We need a side cover, 200 a year, that closes the mains compartment of a mobile disinfection fogger; flame class V-0 is required there. It carries about 1 kg outside: a control console and an air intake.

Datum: middle of the cabinet's side, x toward the rear, y up from the floor. M4 threads in the posts lie at (±133, 255) and (±133, 345). The cover must hide the panel edges at x ±124 and hood screws at (±80, 427). Below, a step ends at y 168. Above, a ledge runs at y 535 and falls from x ±129 to y 450 at x ±203. From y 412 up, the hood's wall behind the cover leans in by 1.2°. Outside x ±124, panels and hood also lean in by 1.2° toward the cabinet's ends.

Console and intake are held by 3 mm countersunk screws from inside, at x ±112, y 223, 387, 404 and 492. An 80 mm fan (holes 71.5 square, air duct 76.4) sits inside at (−62, 346). A lead passes at (60, 406) in a grommet made for an 8 mm hole and a 4 mm panel.

The console, intake and fan all meet this cover on flat faces, and the panels lean away from it only to a gap of 0.7 mm at its side edges, so it is a flat plate: 4 mm ABS V0, cut on a router. That needs no tool of its own, and the grommet's groove fits the thickness. The hood leans away behind it, which leaves a gap that grows to 2.3 mm at the top edge; it can be wiped out only with the cover off, and so with the mains plug pulled first.

It is 300 mm wide, which leaves 17 mm outside the post screws, and runs from y 170 to 516. That covers the panel edges and the hood screws, and stays 2 mm above the step. The upper corners are cut off from y 474, nearly parallel to the falling ledge, so the gap looks even. The outer edge is rounded to 2 mm for wiping.

The eight console and intake screws are countersunk from the back, so no heads show outside and none stand up inside. The fan's opening is 76.4 mm, the same as its duct, so the plate doesn't throttle it. The post screws go through plain 4.5 mm holes and can be undone from outside.

CAD program (OpenSCAD, mm):

```openscad
// Service cover.

$fn = 192;

WALL = 3;
DRAFT = 1.2;  // the formed walls lean to leave their hollow tools, from which they shrink away
RETURN_Y = 124;  // the end panels reach round the corners to here, under the side covers
LEDGE = 6;
KNEE_R = 45;
COVER_T = 4;
COVER_W = 300;
COVER_Z = 170;
COVER_TOP = 516;
COVER_SHOULDER = 474;
COVER_FLAT = 228;
COVER_EDGE = 2;
CONSOLE_W = 236;
CONSOLE_RIM = 6;
CONSOLE_ROWS = [223, 387, 404, 492];
CONSOLE_LEAD = [60, 406];
COOLING_FAN_AT = [-62, 346];
POST_W = 54;
POST_COLUMN = 18;
COVER_ROWS = [255, 345];
CLEAR_M3 = 3.4;
CLEAR_M4 = 4.5;
SINK_M3 = 6.8;
FAN_BORE = 76.4;
FAN_P = 71.5;
GROMMET_HOLE = 8;
CORNERS = [[-1, -1], [1, -1], [-1, 1], [1, 1]];
SIDES = [-1, 1];
eps = 0.01;

// The four corners of a hole pattern.
function grid(across, along, centre = [0, 0]) =
    [for (s = CORNERS) centre + [s.x * across / 2, s.y * along / 2]];

POST_Y = RETURN_Y + POST_W / 2;
COVER_SCREW_Y = POST_Y - POST_COLUMN * cos(DRAFT) + (WALL + COVER_T) * sin(DRAFT);
COVER_HOLES = grid(2 * COVER_SCREW_Y, COVER_ROWS[1] - COVER_ROWS[0],
                   [0, (COVER_ROWS[0] + COVER_ROWS[1]) / 2]);
CONSOLE_POINTS = [for (s = SIDES, z = CONSOLE_ROWS) [s * (CONSOLE_W / 2 - CONSOLE_RIM), z]];

module countersinks(places, hole, sink) {
    for (p = places)
        translate(p) {
            cylinder(d = hole, h = 2 * WALL);
            translate([0, 0, -0.5])
                cylinder(r1 = sink / 2 + 0.5, r2 = hole / 2, h = (sink - hole) / 2 + 0.5);
        }
}

module cover_outline() {
    r = KNEE_R - LEDGE;
    turn = atan2(COVER_TOP - COVER_SHOULDER, (COVER_W - COVER_FLAT) / 2);
    centre = [COVER_FLAT / 2 - r * tan(turn / 2), COVER_TOP - r];
    steps = 32;
    half = [
        [COVER_W / 2, COVER_Z],
        [COVER_W / 2, COVER_SHOULDER],
        for (i = [0:steps])
            let (a = 90 - turn + turn * i / steps)
            centre + r * [cos(a), sin(a)]
    ];
    polygon([
        each half,
        for (i = [len(half) - 1:-1:0]) [-half[i].x, half[i].y]
    ]);
}

module cover_blank() {
    // rounded along the upper edge
    hull()
        for (a = [0:7.5:90])
            linear_extrude(COVER_T - COVER_EDGE * (1 - sin(a)))
                offset(delta = -COVER_EDGE * (1 - cos(a)))
                    cover_outline();
}

module holes(d, points) {
    for (p = points)
        translate([p.x, p.y, -eps])
            cylinder(d = d, h = COVER_T + 2 * eps);
}

// The service cover's round holes by size.
module service_holes() {
    holes(CLEAR_M4, concat(COVER_HOLES, grid(FAN_P, FAN_P, COOLING_FAN_AT)));
    holes(GROMMET_HOLE, [CONSOLE_LEAD]);
    holes(FAN_BORE, [COOLING_FAN_AT]);
}

difference() {
    cover_blank();
    service_holes();
    countersinks(CONSOLE_POINTS, CLEAR_M3, SINK_M3);
}
```
